- Job: the foot of a tabletop treat feeder. It stands loose on a table and holds one upright post.
- Datum: table surface, at the base's centre; +x points to the post.
- Post: 5 mm along x by 11.8 mm along y, vertical, centred at x = 27, its foot 4 mm above the table.
- Carried masses: post 8 g at x = 26, 55 mm up; servo 9 g at x = 22, 107 mm up; cup and fittings 12 g at x = −14, 112 mm up, plus 10 g of treats.
- It must stand on a 10° slope, full or empty.
- With the base held, the post may be pushed sideways with 10 N, 96 mm above the table.
- Treats drop from 93 mm up and need 50 mm of free fall to the base's top.
- Limits: 90 mm across, 45 g.
- Indoors, dry. One a year.

A disc 63 mm across just takes in the post: about 1.2 mm of wall remains at the socket's outer corners. That wall is the weak spot under the 10 N push and needs a test. The tipping edge lies about 26 mm from the centre of mass, which is some 59 mm up with the cup empty, so the stand tips near 24°.

At 24 mm high the disc gives a socket 20 mm deep over a 4 mm floor and leaves 69 mm of fall. The socket is 5.3 × 12.1 mm, 0.3 mm over the post each way for glue, with a 0.3 mm chamfer at its mouth.

It is printed in PLA, flat side down, so the socket walls stand upright. Solid, it would weigh 91 g; 15% infill under a closed top brings it to about 22 g. Both rims have 0.3 mm chamfers.

CAD program (build123d, mm):

```python
"""Base."""

from build123d import *

BASE_D, BASE_H = 63, 24
BED_EDGE = 0.3
MOUTH_LEAD_IN = 0.3
POST_X, POST_T, POST_W = 27, 5, 11.8
SOCKET_DEPTH = 20  # the post is glued into the base at its full section
GLUE_PLAY = 0.3
UP = (Align.CENTER, Align.CENTER, Align.MIN)
DOWN = (Align.CENTER, Align.CENTER, Align.MAX)

with BuildPart() as base:
    Cylinder(BASE_D / 2, BASE_H, align=UP)
    chamfer(base.edges().filter_by(GeomType.CIRCLE), BED_EDGE)
    with Locations((POST_X, 0, BASE_H)):  # socket for the post, which stops on its floor
        Box(POST_T + GLUE_PLAY, POST_W + GLUE_PLAY, SOCKET_DEPTH, align=DOWN, mode=Mode.SUBTRACT)
    chamfer(base.faces().sort_by(Axis.Z)[-1].inner_wires()[0].edges(), MOUTH_LEAD_IN)

result = base.part
```
